Between a small tug and a wheelchair run two rods, and this is the left one. At the front it goes over a spigot 12.8 mm across and 40 mm long, up to a shoulder. At the rear it ends in a socket with a 16.2 mm bore, 13 mm deep, whose floor is 300 mm behind the shoulder. Each joint is bonded and also has a 4 mm cross dowel, 7 mm behind the shoulder and 6.5 mm ahead of the floor. The front dowel lies level; seen from behind, the rear one is turned 98.5 degrees anticlockwise from it. The rod pulls and pushes with 110 N. If the tug tips onto its stop, the front end is also bent up or down with up to 40 N m, the most when the tug is swung to one side. It meets rain, grit and knocks. Build rate: 100 a year.

Spigot and socket ask for a tube with an outside of 16 mm and a bore of 13 mm, which is a stock size in steel. I take S355, sawn to 300 mm. The fits leave 0.2 mm for adhesive at both ends.

The axial 110 N is nothing for this section. Bending decides: 40 N m on 227 mm³ gives 176 MPa, so S355 keeps a factor of two, and the 1.5 mm wall also resists dents.

Two 4 mm holes are drilled across, 7 mm from the front end and 6.5 mm from the rear. The front hole runs level, so it takes metal from the sides of the tube, where up-and-down bending stresses it least. The rear hole is turned 98.5 degrees to suit the socket, so the holes are drilled in a jig that sets the angle. Powder coat keeps rust off. The rear 13 mm of the outside, the front 40 mm of the bore and both holes are masked from it: a coat is 0.06 to 0.1 mm thick, which would use up the 0.1 mm a side that the adhesive needs, and the adhesive must grip bare steel.

CAD program (CadQuery, mm):

```python
"""Left tow rod. z runs back along it; the spigot's shoulder, where the tube starts, is at z = 44."""

import math
import cadquery as cq

RISE = 20
ROD_SPLAY = 23.5
TIP_L = 44
ROD_D = 16
ROD_WALL = 1.5
ROD_REACH = 331
ROD_SOCKET = 13


def sin(degrees):
    return math.sin(math.radians(degrees))


def cos(degrees):
    return math.cos(math.radians(degrees))


END_ROLL = math.degrees(math.atan2(sin(RISE) * sin(ROD_SPLAY), cos(ROD_SPLAY)))


def cross_hole(diameter, z, turn=0):
    """A hole right across a piece that lies along z: along x, turned about z."""
    return (
        cq.Workplane("YZ")
        .circle(diameter / 2)
        .extrude(30, both=True)
        .rotate((0, 0, 0), (0, 0, 1), turn)
        .translate((0, 0, z))
    )


def tube(outside, bore, length, start=0):
    return (
        cq.Workplane("XY")
        .workplane(offset=start)
        .circle(outside / 2)
        .circle(bore / 2)
        .extrude(length)
    )


ROD_PINS = (TIP_L + 7, ROD_REACH + ROD_SOCKET / 2)


def rod_holes(side):
    """Place and turn of the holes for the dowels in spigot and socket; side 1 is the left."""
    return list(zip(ROD_PINS, (0, 90 + side * END_ROLL)))


side = 1

rod = tube(ROD_D, ROD_D - 2 * ROD_WALL, ROD_REACH + ROD_SOCKET - TIP_L, TIP_L)
for z, turn in rod_holes(side):
    rod = rod.cut(cross_hole(4, z, turn))

result = rod
```
